A 48 mm mecanum wheel is closed from two halves; this is the outer half of the right-hand wheel. Datum: the wheel's centre, z outward.

- Eight rollers, 45 degrees apart, have their middles at radius 19.3, z = 0. They lean 45 degrees to the axle, outer ends counter-clockwise seen from outside. Each is 9.4 mm thick in the middle and 21.5 mm long, with 0.25 mm of play at each end.
- Each turns on a fixed 1.5 mm pin whose tip ends 13.2 mm from the roller's middle.
- A driving hexagon, 7 mm across flats, ends at z = 2.9 with an M2.5 thread.
- The inner half meets this one at z = 0. It brings four 2.2 mm tapping screws and two 1.6 mm pegs, all at radius 9.3, screws in line with every second roller's middle, pegs midway between screws. Its 11.3 mm bore lies at z = -5.5 to -7.2.
- A roller pushes 3.3 N across and 3 N along its pin; torque 0.025 N m.
- Only rollers may touch the floor.
- 2,000 a year.

With eight slanted pins, the risk is a mould full of slides. I give each pin a pocket that opens along the axle, so this ABS half draws straight. The pocket is 1.65 mm wide behind a funnel and takes the last 2.2 mm of the pin. Round it a wedge forms a seat square to the pin, and that seat takes the roller's thrust.

The face is a lobed ring of at most 23.3 mm radius, inside the wheel's 24 mm, with V notches over the wedges. A dish 5 mm deep leads to a drum that clears the rollers by 0.7 mm. Face and dish floor are 1.8 mm thick, the drum 1.3 mm at its open edge and 1.6 mm where it meets that floor.

The nave, 11 mm in diameter, centres the inner half and holds the hexagon socket, 7.15 mm across flats with 0.6 degrees of draft. A 1.6 mm floor takes the wheel screw. Eight equal bosses with 1.75 mm pilots serve screws and pegs, so the halves fit at any 45 degree step.

The model, in build123d:

```python
"""Outer hub RH."""

import math
from build123d import *

ON_BASE = (Align.CENTER, Align.CENTER, Align.MIN)
TAPPING_PILOT = 1.75
DRAFT, SEAT_DRAFT = 1, 0.6  # degrees; the smaller where a part seats
WHEEL_R = 24
WHEEL_W = 24.5
ROLLERS = 8
ROLLER_TILT = 45
ROLLER_R = 4.7
ROLLER_ORBIT = WHEEL_R - ROLLER_R
CORE_L = 21.5
PIN_D = 1.5
PIN_TIP = 13.2
ROLLER_PLAY, PIN_PLAY = 0.25, 0.15
HUB_WALL = 1.8
FACE_Z = WHEEL_W / 2
BACK_Z = FACE_Z - HUB_WALL
STEP = 360 / ROLLERS
LOBE = [(21, -7), (22.4, 7), (23.3, 23), (23.1, 30)]  # radius and angle from a roller's middle
NOTCH_AT, NOTCH_HALF, NOTCH_FROM, NOTCH_TO, NOTCH_DEPTH = 35, 14, 16.5, 23, 5
WEDGE_ROOT, WEDGE_KEEL, WEDGE_DROP = 10, 22.5, 7.5  # pin seats behind the notches
WEDGE_REACH, WEDGE_SPREAD = 33, 57
DISH_R, DISH_FLOOR_R, DISH_DEPTH = 15, 12.5, 5
FLOOR_Z = FACE_Z - DISH_DEPTH
UNDER_Z = FLOOR_Z - HUB_WALL
DRUM_R, DRUM_WAIST_R, DRUM_TOP_R, DRUM_BORE_R = 13.9, 14.1, 16.3, 12.6  # 0.7 clear of the treads
RING_D, RING_WALL, RING_H = 14.5, 1.2, 1.2
COLLAR_D, COLLAR_BORE = 7.5, 5
BOSS_ORBIT, BOSS_D = 9.3, 4.6
NAVE_D = 11
SOCKET_Z, SEAT_Z, SEAT_HOLE = 2.9, 4.5, 2.8  # floor of the hexagon, seat of the centre screw
LEAD_IN = 0.3
PIN_TAPER = 0.07  # draft of the cored screw holes, on the radius
HEX_AF, HEX_PLAY = 7, 0.15  # the usual 7 mm wheel hexagon


def polar(radius, angle):
    return radius * math.cos(math.radians(angle)), radius * math.sin(math.radians(angle))


SEAT = CORE_L / 2 + ROLLER_PLAY  # from a roller's middle to the seat that takes its thrust
PIN_PLANE = Plane((ROLLER_ORBIT, 0, 0), x_dir=(1, 0, 0), z_dir=(0, *polar(1, ROLLER_TILT)))  # z along a pin, y away from the hub's face


def seat_y(z):
    """The seat stands square to its pin."""
    return SEAT * math.sqrt(2) - z


def seat_wedge():
    with BuildPart() as wedge:
        keel = BACK_Z - WEDGE_DROP
        ConvexPolyhedron([(WEDGE_ROOT, seat_y(BACK_Z), BACK_Z), (WEDGE_REACH, seat_y(BACK_Z), BACK_Z),
                          (*polar(WEDGE_REACH, WEDGE_SPREAD), BACK_Z), (WEDGE_KEEL, seat_y(keel), keel)])
    return wedge.part


def face_notch():
    tip = Vector(*polar(NOTCH_FROM, NOTCH_AT), FACE_Z)
    mouth = [Vector(*polar(NOTCH_TO, NOTCH_AT + k * NOTCH_HALF), FACE_Z - (0 if k else NOTCH_DEPTH)) for k in (-1, 0, 1)]
    with BuildPart() as notch:
        ConvexPolyhedron([tip, *[tip + (corner - tip) * 1.4 for corner in mouth]])
    return notch.part


def pin_pocket():
    """Takes a pin's tip in the outer hub, behind a funnel. It opens along the axle, so the mould draws."""
    half = (PIN_D + PIN_PLAY) / 2
    y, z = polar(PIN_TIP, ROLLER_TILT)
    dy, dz = polar(half, ROLLER_TILT + 90)
    with BuildPart() as pocket:
        with BuildSketch(Plane.YZ.offset(ROLLER_ORBIT)):
            Polygon((y - dy, 4), (y - dy, z - dz), (y + dy, z + dz), (y + dy - 3, z + dz - 3), align=None)
        extrude(amount=half, both=True)
        with BuildSketch(PIN_PLANE.offset(SEAT - LEAD_IN)):
            Rectangle(2 * half + 3 * LEAD_IN, 2 * half + 3 * LEAD_IN)
        extrude(amount=3 * LEAD_IN, taper=35)
    return pocket.part


def lobed_outline():
    with BuildSketch() as outline:
        with BuildLine():
            for k in range(ROLLERS):
                a, b, c, d = [polar(r, angle + k * STEP) for r, angle in LOBE]
                ThreePointArc(a, b, c)
                ThreePointArc(c, d, polar(LOBE[0][0], LOBE[0][1] + (k + 1) * STEP))
        make_face()
    return outline.sketch


def hub_shell():
    """What both halves of a right-hand wheel share: notched face, roller seats, dish and drum."""
    outline = lobed_outline()
    sections = [Pos(0, 0, 2) * outline, Pos(0, 0, FACE_Z) * scale(outline, 0.99, about=(0, 0, 0))]
    wedge, notch = seat_wedge(), face_notch()
    with BuildPart() as shell:
        with Locations((0, 0, BACK_Z)):
            Cylinder(WEDGE_REACH + 2, HUB_WALL, align=ON_BASE)
        with PolarLocations(0, ROLLERS):
            add(wedge)
        loft(sections, ruled=True, mode=Mode.INTERSECT)
        with BuildSketch(Plane.XZ):  # drum
            Polygon((DRUM_BORE_R, 0), (DRUM_R, 0), (DRUM_WAIST_R, UNDER_Z), (DRUM_TOP_R, BACK_Z), (0, BACK_Z), (0, UNDER_Z),
                    (DRUM_BORE_R - 0.1, UNDER_Z), align=None)
        revolve(axis=Axis.Z)
        with Locations((0, 0, FLOOR_Z)):  # dish
            Cone(DISH_FLOOR_R, DISH_R, DISH_DEPTH, align=ON_BASE, mode=Mode.SUBTRACT)
        with PolarLocations(0, ROLLERS):
            add(notch, mode=Mode.SUBTRACT)
    return shell.part


shell, pocket = hub_shell(), pin_pocket()
with BuildPart() as hub:
    add(shell)
    with PolarLocations(0, ROLLERS):
        add(pocket, mode=Mode.SUBTRACT)
    with BuildSketch(Plane.XY.offset(UNDER_Z)):  # screw and peg bosses
        with PolarLocations(BOSS_ORBIT, ROLLERS):
            Circle(BOSS_D / 2)
    extrude(amount=-UNDER_Z, taper=DRAFT)
    with BuildSketch(Plane.XZ):  # nave, the pilot of the inner half
        Polygon((0, -FLOOR_Z), (NAVE_D / 2 - LEAD_IN, -FLOOR_Z), (NAVE_D / 2, LEAD_IN - FLOOR_Z), (NAVE_D / 2 + 0.15, UNDER_Z), (0, UNDER_Z), align=None)
    revolve(axis=Axis.Z)
    with BuildSketch(Plane.XY.offset(FLOOR_Z)):
        Circle(RING_D / 2)
        Circle(RING_D / 2 - RING_WALL, mode=Mode.SUBTRACT)
        Circle(COLLAR_D / 2)
    extrude(amount=RING_H)
    with BuildSketch(Plane.XY.offset(SOCKET_Z)):  # socket for the 7 mm hexagon
        RegularPolygon((HEX_AF + HEX_PLAY) / 2, 6, major_radius=False)
    extrude(amount=-SOCKET_Z - FLOOR_Z, taper=-SEAT_DRAFT, mode=Mode.SUBTRACT)
    with Locations((0, 0, -FLOOR_Z)):
        Cone(HEX_AF / 2 + 0.85, HEX_AF / 2, 0.85, align=ON_BASE, mode=Mode.SUBTRACT)
    with Locations((0, 0, SEAT_Z)):  # well for the centre screw
        Cone(COLLAR_BORE / 2, COLLAR_BORE / 2 + 0.1, FLOOR_Z + RING_H - SEAT_Z, align=ON_BASE, mode=Mode.SUBTRACT)
    Hole(SEAT_HOLE / 2)
    with PolarLocations(BOSS_ORBIT, ROLLERS):
        Cone(TAPPING_PILOT / 2 + PIN_TAPER, TAPPING_PILOT / 2, FLOOR_Z - 1, align=ON_BASE, mode=Mode.SUBTRACT)
        Hole(TAPPING_PILOT / 2)

result = hub.part
```
